The seal between a lunch box and its lid has to keep soup in when the box is upside down. It lives in a groove in the lid. Seen from above, the groove's centreline is a rounded rectangle of 188.5 x 118.5 mm with 15.25 mm corners. The groove is 3.3 mm wide at its flat roof, and each wall opens by 0.75°. The box's rim, 1.95 mm wide with rounded edges, stops 2.5 mm below the roof and may sit 0.6 mm off centre. The lid may be warped by 0.4 mm. Thin plastic hinges hold the lid down, so the seal may push back with no more than 60 N in total. Users pull it out to wash it and put it back without tools. It meets food at -20 to 100 °C. Annual quantity is 200,000.

Softness decides this part. A solid silicone cord 3.5 mm thick, squeezed by 1 mm, would push with about 0.84 N/mm, or 490 N round the ring, eight times the limit. A tube of the same size bends its wall instead of compressing solid rubber. With a 0.45 mm wall and a 2.6 mm bore it is estimated to push with 40 to 50 N, still to be measured.

The 1 mm squeeze is 29% of the height, which leaves 0.6 mm where the lid is warped by 0.4 mm. At 3.5 mm the tube is 0.15 mm or so wider than the groove, so it stays in without glue and pulls out for washing. Being round, it works whichever way up it goes in.

The material is food-grade silicone of about 30 Shore A, which stays flexible in the freezer. It is extruded, cut to 588 mm and joined end to end, so no water can enter the bore.

CAD program (OpenSCAD, mm):

```openscad
// Gasket.

$fn = 96;

CORNER_X = 79;
CORNER_Y = 44;
GROOVE_R = 13.6;
GROOVE_W = 3.3;
GASKET_D = 3.5;
GASKET_WALL = 0.45;
GASKET_R = GROOVE_R + GROOVE_W / 2;

eps = 0.01;

// A round cord of diameter d along the box's plan at r from the corner centres.
module outline(r, d) {
    x = CORNER_X;
    y = CORNER_Y;
    for (a = [0, 180]) rotate(a) {
        translate([x + r, 0, 0])
            rotate([90, 0, 0])
                cylinder(d = d, h = 2 * y + 2 * eps, center = true);
        translate([x, y, 0])
            corner(r, d);
        translate([0, y + r, 0])
            rotate([0, 90, 0])
                cylinder(d = d, h = 2 * x + 2 * eps, center = true);
        translate([-x, y, 0])
            rotate(90)
                corner(r, d);
    }
}

module corner(r, d) {
    rotate_extrude(angle = 90)
        translate([r, 0])
            circle(d = d);
}

difference() {
    outline(GASKET_R, GASKET_D);
    outline(GASKET_R, GASKET_D - 2 * GASKET_WALL);
}
```
